Keep water and dirt out of the cable slot and screw pockets on top of a robot's turntable. Measured from the turning axis, the screw pockets reach out to 49.5 mm, a 16 mm wide slot runs from the centre to an upright post whose face stands at 87 mm, and open hollows in the turntable begin at 75 mm on both sides. M4 threads are ready at 55 mm radius to the left, to the right and away from the post, and at ±16 mm beside the slot, 75 mm out; boots and hoses reach this place, the cover must come off for cable work, and 50 are needed a year.

The openings form a disc with a tail, so the cover takes the same outline: a circle of 62 mm radius and a 48 mm wide tongue that butts against the post at 87 mm.

The circle leaves a 12.5 mm land round the screw pockets for sealant, and ends 13 mm short of the hollows. The tongue has 16 mm of land on each side of the slot, with its two screws in the middle of that land.

It is laser-cut from 5052 sheet, 3.04 mm thick, which needs no tooling. An M4 countersink is 2.2 mm deep, so 0.8 mm of sheet remains under it, and the heads lie flush where boots tread. Five screws hold the cover, and it lifts straight off.

CAD program (CadQuery, mm):

```python
"""Table cover."""

import math
import cadquery as cq

CLEAR = {3: 3.4, 4: 4.5, 5: 5.5, 6: 6.6, 8: 9, 10: 11, 12: 13.5}  # ISO 273 medium
SINK = 2.24  # ISO 10642 head, in diameters
OUTPUT_T = 12
COVER_T = 8
MAIN_HALF = 65
BOX_COVER_T = 3.04


def polar(r, angle, at=(0, 0)):
    return at[0] + r * math.cos(math.radians(angle)), at[1] + r * math.sin(math.radians(angle))


POST_Y = MAIN_HALF + COVER_T + 2 + OUTPUT_T
TABLE_COVER_R, TABLE_COVER_SCREWS = 62, [*(polar(55, angle) for angle in (0, 180, 270)), (-16, 75), (16, 75)]


def make_table_cover():
    """Closes the cable way and the screws' pockets in the turntable, and butts against the post."""
    return (
        cq.Workplane("XY")
        .circle(TABLE_COVER_R)
        .extrude(BOX_COVER_T)
        .union(cq.Workplane("XY").box(48, POST_Y, BOX_COVER_T, centered=(True, False, False)))
        .faces(">Z")
        .workplane(origin=(0, 0, 0))
        .pushPoints(TABLE_COVER_SCREWS)
        .cskHole(CLEAR[4], SINK * 4, 90)
    )


result = make_table_cover()
```
